Files and crockery up to 20 kg, spread out, stand on this loose board, which may sag by 2 mm at most. It lies in a cabinet bay 516.5 mm wide on two runners that stand out 10 mm from the walls, with edges rounded by 1 mm, and must keep at least 6 mm on each even when pushed sideways. Between the lock on the shut door and the cabinet's back there are 410 mm, and linen needs 340 mm of depth. A 6 mm strip with a central tongue, 6 mm thick and 4 long, will cover its front edge. Users slide it out and in by hand, in rooms between 40 and 65 % humidity. With six in a cabinet, 1,200 are made a year.

Sag sets the thickness. Over the 496.5 mm between runners, 200 N bends a 15 mm plywood board by about 0.5 mm (E = 6,000 MPa), and creep may double that. At 12 mm the same sum ends at 1.9 mm, too close to the limit.

Plywood faced with cherry also holds its width in damp rooms. That matters because the side play is only 2 mm: at 514.5 mm wide the board slides freely and still has 7 mm on the far runner's flat.

It is routed 374 mm deep, so with its front strip it measures 380 and leaves 30 mm of the room free. The front groove is 6.2 wide and 4.5 deep, with 4.4 mm of board left above and below it. There are no holes or notches, so it can go in at any level.

CAD program (FreeCAD, mm):

```python
"""Shelf."""

import FreeCAD as App
import Part
from FreeCAD import Vector

PLAY = 0.2
WIDTH = 1090
PANEL, LIPPING = 19, 6
TONGUE_T = 6
GROOVE = 4.5
BAY = (WIDTH - 3 * PANEL) / 2
SHELF_W, SHELF_D, SHELF_T = BAY - 2, 380, 15
length = SHELF_W
depth = SHELF_D
thickness = SHELF_T

groove_t = TONGUE_T + PLAY
groove = Part.makeBox(
    length, GROOVE, groove_t, Vector(-length / 2, LIPPING, -(thickness + groove_t) / 2)
)

result = Part.makeBox(
    length, depth - LIPPING, thickness, Vector(-length / 2, LIPPING, -thickness)
).cut(groove)

Part.show(result)
```
